Under a warehouse truck hangs a foot guard, a folded steel strip 3 mm thick and 48 mm high, whose upper edge meets the flat underside of the base plate. Design the piece that joins the two, four to a truck and 1200 a year. It sits in the corner between the guard's inner face and the base plate. The plate has an M5 thread 18 mm in from that face, and the screw goes in from below.

The guard with its bottom plates weighs about 2.4 kg. It gets knocked by feet and must come off for service with a hex key.

Only a few newtons of weight and the odd kick pass through each tab, so a small angle of 2 mm DC01 is enough. It is laser-cut and folded once, and the same sheet spot welds easily to the guard.

The leg on the guard is 24 x 24 mm. After the bend, about 20 mm of its height lies flat for the welds, well inside the guard's 48 mm. The foot is 28 mm long with a 5.5 mm hole 18 mm from the guard's face, to meet the thread. That leaves 7 mm of metal beyond the hole. It also leaves nearly 10 mm between the 8.5 mm screw head and the inside of the bend, so the key goes in straight. The inner bend radius equals the sheet's thickness.

The model, in build123d:

```python
"""Guard tab, drawn upside down: the foot's face on z = 0 meets the base plate's underside, the leg's face on x = 0 the guard."""

import math
from build123d import *

PANEL = 2
TAB_W = 24
TAB_FOOT = 28
TAB_HOLE = 18
CLEAR = {3: 3.4, 4: 4.5, 5: 5.5, 6: 6.6, 8: 9, 10: 11}
Z = Vector(0, 0, 1)
SUB = Mode.SUBTRACT


def sin(angle):
    return math.sin(math.radians(angle))


def tan(angle):
    return math.tan(math.radians(angle))


def level(z):
    """Sketch plane for (x, y), looking up."""
    return Plane.XY.offset(z)


def crosswise(y):
    """Sketch plane for (x, z), looking forward."""
    return Plane.XZ.offset(-y)


def outline(corners):
    """A polygon of (u, v) or (u, v, corner radius)."""
    spots, ends, arcs = [Vector(*c[:2]) for c in corners], [], []
    for k, corner in enumerate(corners):
        here, r = spots[k], corner[2] if len(corner) > 2 else 0
        back, on = (spots[k - 1] - here).normalized(), (spots[(k + 1) % len(spots)] - here).normalized()
        half = back.get_angle(on) / 2
        ends.append((here + back * (r / tan(half)), here + on * (r / tan(half))))
        arcs.append([Edge.make_three_point_arc(ends[k][0], here + (back + on).normalized() * (r / sin(half) - r), ends[k][1])] if r else [])
    edges = [e for k in range(len(spots)) for e in (Edge.make_line(ends[k - 1][1], ends[k][0]), *arcs[k])]
    return Face(Wire(edges))


def folded(path, t, r):
    """Section of a bent sheet: one face follows the path, the metal lies to its left. A third number is that bend's own inner radius."""
    spots = [Vector(*p[:2]) for p in path]
    lefts = [Z.cross(b - a).normalized() for a, b in zip(spots, spots[1:])]
    near, far = [], []
    for k, here in enumerate(spots):
        a, b = lefts[max(k - 1, 0)], lefts[min(k, len(lefts) - 1)]
        inner, turn = path[k][2] if len(path[k]) > 2 else r, a.cross(b).Z
        radii = (0, 0) if abs(turn) < 1e-9 else (inner + t, inner) if turn > 0 else (inner, inner + t)
        there = here + (a + b) * (t / (1 + a.dot(b)))
        near.append((here.X, here.Y, radii[0]))
        far.append((there.X, there.Y, radii[1]))
    return outline(near + far[::-1])


def slab(plane, face, t, mode=Mode.ADD):
    """Extrudes a face from the plane along its normal."""
    extrude(plane * face, amount=abs(t), dir=plane.z_dir * math.copysign(1, t), mode=mode)


def sunk(plane, points, profile):
    """Cuts a hole of that (radius, depth) profile at each point, against the plane's normal."""
    tool = Solid.revolve(Plane.XZ * outline([(r, -depth) for r, depth in profile]), 360, Axis.Z)
    add([tool.moved(plane.location * Pos(*p[:2])) for p in points], mode=SUB)


def holes(plane, points, d, depth):
    sunk(plane, points, [(0, 0), (d / 2, 0), (d / 2, depth), (0, depth)])


with BuildPart() as p:
    slab(crosswise(TAB_W / 2), folded([(-TAB_FOOT, 0), (0, 0), (0, 24)], PANEL, PANEL), TAB_W)
    holes(level(PANEL), [(-TAB_HOLE, 0)], CLEAR[5], PANEL)

result = p.part
```
